- The fixed stub that carries the gear end of a conveyor drum in its bracket. Distances run from its outer end.
- Bracket: slot 13.5 mm wide for a 17 mm shaft, from 0 to 12.5 mm.
- Pressed-on labyrinth ring and seal sleeve, ending at 29.5 mm against a 1 mm circlip (DIN 471, 17 mm).
- Ball bearing 17 × 40 × 12 from 30.5 to 42.5 mm. It slides on and must then be held both ways.
- Cast aluminium gear housing: face at 64.5 mm, bore 17 H7, 34 mm deep, with a keyway for a 5 × 5 × 16 key. The keyway lies a quarter turn from the faces that the slot grips.
- A pinion 14.6 mm across turns 20 mm off the axis, from 50.5 to 63.5 mm.
- Loads: 1,000 N at the bracket; 1,000 N at the bearing, which tooth forces change to between 200 and 1,800 N at the start; and 21 Nm held by the slot.
- Wet outside, oil inside. 4,000 a year.

The neighbours fix the diameters, so I check them in bending. The weakest section is the 17 mm peg at its 3 mm deep keyway. At the start it sees 1,000 N × 61 mm less 200 N × 31 mm, or 55 Nm: 55,000 / 389 mm³ = 141 N/mm², which stainless bar carries.

I turn it from 22.225 mm bright bar of 303, which cuts freely, and leave the bar's own surface as the collar between bearing and housing. The pinion's teeth pass 12.7 mm from the axis, so they clear this collar by 1.6 mm.

One diameter, 16.988 mm, runs from the outer end to the collar and is ground at the bearing. The bearing slides over it, while ring and sleeve get their grip from smaller bores. The groove at 29.4 mm takes the circlip that shuts the bearing in and stops the sleeve.

The peg is 22 mm long and 17.03 mm across, pressed and keyed. Flats 13.5 mm across and the round-ended keyway are milled. The shaft is passivated.

CAD program (build123d, mm):

```python
"""Front shaft. z runs inward from the end of the drum's shell, 18.5 mm in from the shaft's outer end."""

from build123d import *

MAIN_BEARING = (17, 40, 12)
MAIN_Z = 12
MAIN_JOURNAL = MAIN_BEARING[0] - 0.012
SLEEVE_CLIP_GROOVE = (16.2, 1.1)
FRONT_COLLAR = MAIN_Z + MAIN_BEARING[2]
SHAFT_D, SHAFT_Z, FLATS, FLAT_L = 17, -18.5, 13.5, 12.5
CENTRE_HOLE_D, CENTRE_HOLE_L = 3.2, 6
SHAFT_BAR, PEG_L, PEG_GRIP = 22.225, 22, 0.03  # bright bar, peg pressed into the gear housing
SHAFT_KEY = (5, 16)
SHAFT_KEY_SUNK = 3
GEARBOX_Z = 46
ON_Z = (Align.CENTER, Align.CENTER, Align.MIN)


def section(points):
    """Half section of a round piece from (diameter, z) or (diameter, z, corner radius)."""
    with BuildSketch(Plane.XZ) as half:
        Polygon(*[(d / 2, z) for d, z, *_ in points], align=None)
        for d, z, *radius in points:
            if radius:
                fillet(half.vertices().sort_by_distance((d / 2, z, 0))[0], radius[0])
    return half.sketch.face()


def turned(points):
    with BuildPart() as piece:
        revolve(section(points), Axis.Z)
    return piece.part


def tube(bore, d, length):
    return turned([(bore, 0), (d, 0), (d, length), (bore, length)])


SHAFT_NOSE = [(MAIN_JOURNAL - 0.8, SHAFT_Z), (MAIN_JOURNAL, SHAFT_Z + 0.4)]


def shaft_peg(shoulder):
    d = SHAFT_D + PEG_GRIP
    return [(SHAFT_BAR, shoulder), (d, shoulder, 0.4), (d, shoulder + PEG_L - 1.5), (d - 1, shoulder + PEG_L)]


def shaft_blank(collar, shoulder):
    """A fixed shaft: flats for the bracket, bearing seat up to the collar, keyed peg from the shoulder on."""
    with BuildPart() as shaft:
        revolve(section([(0, SHAFT_Z), *SHAFT_NOSE, (MAIN_JOURNAL, collar, 0.4), (SHAFT_BAR, collar), *shaft_peg(shoulder), (0, shoulder + PEG_L)]), Axis.Z)
        with Locations((0, 0, MAIN_Z - SLEEVE_CLIP_GROOVE[1])):
            add(tube(SLEEVE_CLIP_GROOVE[0], SHAFT_BAR, SLEEVE_CLIP_GROOVE[1]), mode=Mode.SUBTRACT)
        with Locations((0, 0, SHAFT_Z)), GridLocations(0, FLATS + SHAFT_D, 1, 2):
            Box(SHAFT_D, SHAFT_D, FLAT_L, align=ON_Z, mode=Mode.SUBTRACT)
        with BuildSketch(Plane.YZ.offset(SHAFT_KEY_SUNK - SHAFT_D / 2)), Locations((0, shoulder + PEG_L / 2)):
            SlotOverall(SHAFT_KEY[1], SHAFT_KEY[0], rotation=90)
        extrude(amount=-SHAFT_D, mode=Mode.SUBTRACT)
    return shaft.part


with BuildPart() as shaft:
    add(shaft_blank(FRONT_COLLAR, GEARBOX_Z))
    with Locations((0, 0, SHAFT_Z)):
        Cylinder(CENTRE_HOLE_D / 2, CENTRE_HOLE_L, align=ON_Z, mode=Mode.SUBTRACT)

result = shaft.part
```
